A depth camera on a robot's brow must look 30 degrees below the horizontal, to see the ground ahead. The brow itself leans back 11 degrees. Something has to hold the camera at that angle.

Datum: the point on the brow behind the middle of the camera's back; x sideways, y up the slope.

- Brow: a flat plastic wall 3 mm thick, with 3.4 mm holes at x ±11, y 14.3. Nuts can be held from inside.
- Camera: 90 wide, 25 high, 25 deep, 0.07 kg. Two M3 threads in its back, 45 mm apart at mid height, 4 mm deep.
- The camera must not touch the brow.
- The camera goes on first, on the bench; the pair is then screwed to the brow from the front.
- Rain and sun. Three a year.

Looking 30 degrees down from a wall that leans back 11 makes a wedge of 41 degrees. The load is next to nothing and the shape is odd, so it is printed in black PETG.

The middle of the seat stands 12 mm off the brow. At 41 degrees the camera's lower edge then still clears the wall by 3.8 mm.

The camera's screws come from behind, square to the seat. They pass through 5 mm of plastic, so an M3 x 8 reaches 3 mm into threads that are 4 deep. Behind each of them a channel 7 mm wide is open to the back, for the head and the key. The wedge is 61 mm wide, which leaves material outside both channels.

The channels are open at the top, so they need a drain. At the bottom a foot 2 mm thick would shut them against the brow, and rain could stand up to 16 mm deep in them and cover the screws' heads. So the back has a notch 5 mm wide and 3 deep below each channel, out through the lower edge. The water runs on down the brow, through the 3.8 mm behind the camera.

Once it sits on the brow those heads are out of reach, so the fixing to the wall has to be in front. A 3 mm flange runs up the slope above the camera, with two holes at ±11 mm that a key reaches past the camera's top.

The model, in FreeCAD:

```python
"""Camera wedge."""

import math
import FreeCAD as App
import Part
from FreeCAD import Vector

RIGHT, LEFT = -1, 1
SIDES = (RIGHT, LEFT)
X = Vector(1, 0, 0)
Z = Vector(0, 0, 1)
CLEAR = {2.5: 2.9, 3: 3.4, 4: 4.5, 5: 5.5, 6: 6.6, 8: 9}  # ISO 273 medium
CAMERA_Z = 969
CAMERA_TILT = 30
CAMERA_STAND_OFF = 12
CAMERA_HOLES = 45
CAMERA_LUG_X = 11
CAMERA_LUG_Z = 983
FACE_LEAN = 11
BOSS_SEAT = 3
DRAIN_W = 5
DRAIN_DEPTH = 3


def rod(at, along, d, length):
    return Part.makeCylinder(d / 2, length, at, along)


CAMERA_SEAT = App.Placement(Vector(0, 0, CAMERA_STAND_OFF), App.Rotation(X, CAMERA_TILT + FACE_LEAN))  # the camera's back, from the brow
CAMERA_LUG_Y = (CAMERA_LUG_Z - CAMERA_Z) / math.cos(math.radians(FACE_LEAN))

top, bottom = (CAMERA_SEAT.multVec(Vector(0, s * 11, 0)) for s in (1, -1))
half_width = CAMERA_HOLES / 2 + 8
profile = [
    (bottom.y, 0),
    (CAMERA_LUG_Y + 5, 0),
    (CAMERA_LUG_Y + 5, BOSS_SEAT),
    (top.y + 1, BOSS_SEAT),
    (top.y + 1, top.z),
    (top.y, top.z),
    (bottom.y, bottom.z),
]
points = [Vector(-half_width, y, z) for y, z in profile]
wedge = Part.Face(Part.makePolygon(points + points[:1])).extrude(Vector(2 * half_width, 0, 0))

for side in SIDES:
    wedge = wedge.cut(rod(Vector(side * CAMERA_LUG_X, CAMERA_LUG_Y, 0), Z, CLEAR[3], BOSS_SEAT))
    start = CAMERA_SEAT.multVec(Vector(side * CAMERA_HOLES / 2, 0, 0))
    inward = CAMERA_SEAT.Rotation.multVec(Vector(0, 0, -1))
    wedge = wedge.cut(rod(start, inward, CLEAR[3], 5))
    channel = Part.makeBox(7, 60, 30, Vector(side * CAMERA_HOLES / 2 - 3.5, -30, -35))
    wedge = wedge.cut(channel.transformed(CAMERA_SEAT.toMatrix()))  # a channel for the screw's head
    drain = Part.makeBox(DRAIN_W, 12, 2 * DRAIN_DEPTH, Vector(side * CAMERA_HOLES / 2 - DRAIN_W / 2, bottom.y - 6, -DRAIN_DEPTH))
    wedge = wedge.cut(drain)  # the channel's drain, out through the lower edge

result = wedge.removeSplitter()
Part.show(result)
```
